Design the pinion on the motor of a small servo.
- The motor's 2 mm shaft steps down to a knurled end, 1.2 mm across and 1.8 long. Heights count from that step.
- It drives a wheel whose axis is 8.4 mm away and whose teeth lie between 0.7 and 1.7. The wheel's tooth count is still open, but the pair must reduce by at least 5:1.
- The finest hob in the shop is module 0.3.
- Motor and pinion go in together, the pinion through a 4 mm hole, and a fixed roof lies 2 mm above the step.
- Stall torque is 6.7 mN m, and the motor runs at 23,400 rpm, reversing often, in grease.
- 30,000 a year.

At module 0.3, centres of 8.4 mm leave 56 teeth for the pair. Ten and 46 give only 4.6:1, so the pinion has nine and the wheel 47, for 5.2:1.

Nine teeth would be deeply undercut. A profile shift of +0.4 thickens their roots, and the wheel takes the same amount negative to keep the centres. The pinion's teeth keep their full thickness, so the wheel's are cut 0.08 mm thinner to give the mesh its play. The root is then 2.19 mm across, which leaves 0.52 mm of wall over the 1.15 mm bore. The tips are 3.54 across and pass the 4 mm hole.

The tooth force is only 6.7 / 1.35 = 5 N, so brass is strong enough, and it turns, drills and hobs quickly. The pinion is pressed onto the knurl until it meets the step; a small countersink leads it on. Its length of 1.8 mm uses the whole shaft end and covers the wheel's teeth with room on both sides.

The model, in FreeCAD:

```python
"""Motor pinion."""

import FreeCAD as App
import Part
from FreeCAD import Vector
from math import acos, cos, degrees, pi, radians, sin, tan


class Teeth:
    def __init__(self, count, module, shift, backlash=0.015):
        self.count = count
        self.module = module
        self.shift = shift
        self.backlash = backlash  # taken off each tooth

    @property
    def pitch_r(self):
        return self.module * self.count / 2

    @property
    def base_r(self):
        return self.pitch_r * cos(radians(PRESSURE_ANGLE))

    @property
    def tip_r(self):
        return self.pitch_r + self.module * (1 + self.shift)

    @property
    def root_r(self):
        return self.pitch_r - self.module * (1.25 - self.shift)


PRESSURE_ANGLE = 20
MOTOR_PINION = Teeth(9, 0.3, 0.4, 0)
MOTOR_PINION_Z = (23.6, 25.4)
EDGE = 0.15
MOTOR_PINION_BORE = 1.15


def span(heights):
    return heights[1] - heights[0]


def turned(*profile):
    """A round piece, from the (diameter, z) corners of its half section."""
    # The section lies on -X, so that the seam falls in a gap between teeth
    points = [Vector(-d / 2, 0, z) for d, z in profile]
    section = Part.Face(Part.makePolygon(points + points[:1]))
    return section.revolve(Vector(0, 0, 0), Vector(0, 0, 1), 360)


def polar(r, angle, z=0):
    return Vector(r * cos(radians(angle)), r * sin(radians(angle)), z)


def half_tooth(teeth, r):
    """Half the angle that an involute tooth takes at radius r, in degrees."""
    alpha = radians(PRESSURE_ANGLE)
    at_r = acos(min(1, teeth.base_r / r))
    thickness = teeth.module * (pi / 2 + 2 * teeth.shift * tan(alpha)) - teeth.backlash
    return degrees(thickness / (2 * teeth.pitch_r) + tan(alpha) - alpha - tan(at_r) + at_r)


def flank(teeth, inner, outer):
    """Radius and half angle along a flank: straight up to the base circle, then involute."""
    radii = [inner] + [teeth.base_r + (outer - teeth.base_r) * k / 6 for k in range(7)]
    return [(r, half_tooth(teeth, r)) for r in radii]


def spline(points):
    curve = Part.BSplineCurve()
    curve.interpolate(points)
    return curve.toShape()


def toothed(teeth, z, inner=None, outer=None):
    """The outline of a spur gear with a tooth on +X, or of what lies between two radii of its teeth."""
    inner, outer, pitch = inner or teeth.root_r, outer or teeth.tip_r, 360 / teeth.count
    side = flank(teeth, inner, outer)
    rise, fall = ([polar(r, way * half, z) for r, half in side] for way in (-1, 1))
    tooth = [
        spline(rise),
        Part.Arc(rise[-1], Vector(outer, 0, z), fall[-1]).toShape(),
        spline(fall),
        Part.Arc(fall[0], polar(inner, pitch / 2, z), polar(inner, pitch - side[0][1], z)).toShape(),
    ]
    edges = [edge.rotated(Vector(0, 0, 0), Vector(0, 0, 1), k * pitch) for k in range(teeth.count) for edge in tooth]
    return Part.Face(Part.Wire(edges))


length, tip = span(MOTOR_PINION_Z), 2 * MOTOR_PINION.tip_r
blank = turned((MOTOR_PINION_BORE + EDGE, 0), (tip - 2 * EDGE, 0), (tip, EDGE), (tip, length - EDGE), (tip - 2 * EDGE, length),
               (MOTOR_PINION_BORE, length), (MOTOR_PINION_BORE, EDGE / 2))
teeth = toothed(MOTOR_PINION, 0, outer=MOTOR_PINION.tip_r + 0.01).extrude(Vector(0, 0, length))

result = blank.common(teeth)
Part.show(result)
```
